Between a robot's side wall and its free-running front wheel we need a spacer on the wheel's M4 axle screw. The wall's outer face is the datum.

The screw passes through a slot in the wall, 6.0 mm wide, 10 mm long and 2 mm deep, in which the axle is shifted to set the track. The spacer must follow that slot without tilting, and must not stand out at the back. At 19.95 mm sits the wheel's ball bearing. Only its inner ring (4.0 mm bore, 5.6 mm outside) may be touched; the outer ring begins at 6.0 mm and turns. The wheel's hub, 15.4 mm across, starts at 19.05 mm and has a 9 mm recess round the bearing.

The nut is tightened to 1 N m. A hand may press 50 N on the wheel, 30 mm from the wall. It is in plain view on a dry indoor product. Order size: 8,000 a year.

All faces are round about one axis or square to it, so this is a bar-turned piece. Aluminium 6061 is quick to cut and strong enough, and black anodising covers the part that shows.

The clamp has to resist the hand: 50 N x 30 mm = 1.5 N m. A nut at 1 N m gives about 1,250 N of clamp. A body 11.5 mm across has a face of 11.1 mm inside its 0.2 mm chamfer, which overlaps the 6 mm slot by 2.55 mm on each side. With the axle shifted to the slot's end, the face bears only 4.7 mm out along the slot, and then tips only at 1,250 x 4.7 mm = 5.9 N m. A plain 6 mm sleeve would have almost nothing to bear on.

A pilot 5.8 mm across and 1.6 mm long slides in the slot and stops short of the wall's back.

At the other end the body tapers to a nose 6 mm across and 3 mm long, which enters the hub's recess. A 0.25 mm chamfer cuts its face to 5.5 mm, so it meets only the inner ring. The bore is 4.2 mm for the screw.

CAD program (build123d, mm):

```python
"""Standoff."""

from build123d import *

CHAMFER = 0.4
TRACK_X = 41.2
NOTCHES = (12.6, 21.7, 31.8)
HORNS = NOTCHES[1:]
DECK_W = 75.0
TAB_OUT = DECK_W / 2
BEARING_W = 4.0
INNER_SEAT_Z = 6.5
TUBE_D = 6.0
TUBE_BORE = 4.2
TUBE_CHAMFER = 0.25
STANDOFF_D, STANDOFF_NOSE_L, STANDOFF_PILOT_D, STANDOFF_PILOT_L = 11.5, 3.0, 5.8, 1.6
IDLER_X = TRACK_X + sum(HORNS) / 2
INNER_BEARING_X = IDLER_X - INNER_SEAT_Z - BEARING_W
STANDOFF_L = INNER_BEARING_X - TAB_OUT


def outline(points, plane=Plane.XZ):
    """A closed profile of straight lines."""
    with BuildSketch(plane) as profile:
        with BuildLine():
            Polyline(*points, close=True)
        make_face()
    return profile.sketch


def spacer_profile(length):
    """(r, z) of the outside; the chamfers leave faces that meet only the bearing's inner ring."""
    r = TUBE_D / 2
    return [(r - TUBE_CHAMFER, 0), (r, TUBE_CHAMFER), (r, length - TUBE_CHAMFER), (r - TUBE_CHAMFER, length)]


def standoff_profile():
    """(r, z) of the outside, from the pilot in the wall's slot to the nose on the bearing's inner ring."""
    r, nose, pilot, shoulder = STANDOFF_D / 2, TUBE_D / 2, STANDOFF_PILOT_D / 2, STANDOFF_L - STANDOFF_NOSE_L
    return [(pilot - CHAMFER, -STANDOFF_PILOT_L), (pilot, CHAMFER - STANDOFF_PILOT_L), (pilot, 0), (r - CHAMFER / 2, 0), (r, CHAMFER / 2),
            (r, shoulder - r + nose), (nose, shoulder), *spacer_profile(STANDOFF_L)[2:]]


profile = standoff_profile()

with BuildPart() as body:
    revolve(outline([(TUBE_BORE / 2, profile[0][1]), *profile, (TUBE_BORE / 2, profile[-1][1])]), Axis.Z)

result = body.part
```
